A 1.4 kg servo motor, 60 mm square, has to be held in line with a worm shaft, its flange 32.5 mm from a machine body's face. The motor has a 50 mm spigot, 3 mm long, four holes on 70 mm at its corners and 6.7 Nm of peak torque; a 30 mm coupling turns between the shafts. The worm's bearing housing stands 4.5 mm out of the body with a 37.96 mm pilot true to the worm, which shifts up to 0.17 mm when backlash is set, while the body's four 10-32 threads on a 74 mm circle, 25° from the motor's holes, stay where they are. Room is 90 mm across, dry and enclosed, but a switch's nut, 4 mm thick on the body's face, comes within 42 mm of the worm's axis; 1,200 a year.

Alignment has to come from the worm's housing and not from the body, so the mount's 38 mm bore fits over the pilot and the screws only clamp. Their holes are 5.5 mm for 4.83 mm screws. That gives 0.33 mm of float each way, twice what the adjustment needs.

It is a thick ring, 83 mm across and 32.5 mm long, turned from 6061-T6: light, and dry enough to need no finish. At the motor end a recess of 50.02 mm, 4 mm deep, takes the spigot. It is turned about the same axis as the bore, so the shafts line up. The bore clears the coupling by 4 mm all round.

Four 10-32 threads, 12 mm long, hold the motor in aluminium. The body screws' heads come just outside the motor's flat sides, where a long key reaches them with the motor in place.

CAD program (CadQuery, mm):

```python
"""Motor mount. Z = 0 is the motor end; the body's face is at Z = 32.5."""

import cadquery as cq

UNF_10 = (4.83, 0.794, 4.1)  # d, pitch, drill
CLEAR_10 = 5.5
PILOT_D = 38
MOUNT_D, MOUNT_L, MOUNT_CIRCLE, MOUNT_TURN = 83, 32.5, 74, 20  # a key reaches the screws beside the motor
MOTOR_SPIGOT = 50
MOTOR_CIRCLE = 70


def tapped(thread, length, depth):
    """A tapped hole from the origin up, with its core drilled deeper to a conical tip."""
    d, _, core = thread
    return (
        cq.Workplane("XZ")
        .polyline([(0, 0), (d / 2, 0), (d / 2, length), (core / 2, length), (core / 2, depth),
                   (0, depth + 0.18 * core)])
        .close()
        .revolve(360, (0, 0, 0), (0, 1, 0))
    )


spigot = cq.Workplane("XY").circle((MOTOR_SPIGOT + 0.02) / 2).extrude(4)
mount_holes = (
    cq.Workplane("XY")
    .polarArray(MOUNT_CIRCLE / 2, MOUNT_TURN, 360, 4)
    .circle(CLEAR_10 / 2)
    .extrude(MOUNT_L)
)
motor_tap = tapped(UNF_10, 12, 14.5).val()
motor_taps = (
    cq.Workplane("XY")
    .polarArray(MOTOR_CIRCLE / 2, 45, 360, 4)
    .eachpoint(lambda loc: motor_tap.moved(loc))
)

mount = (
    cq.Workplane("XY")
    .circle(MOUNT_D / 2)
    .circle(PILOT_D / 2)
    .extrude(MOUNT_L)
    .cut(spigot)
    .faces(">Z").edges().chamfer(0.5)
    .faces("<Z").edges(cq.selectors.RadiusNthSelector(0)).chamfer(0.4)
    .faces("<Z").edges(cq.selectors.RadiusNthSelector(-1)).chamfer(0.5)
    .cut(mount_holes)
    .cut(motor_taps)
)

result = mount
```
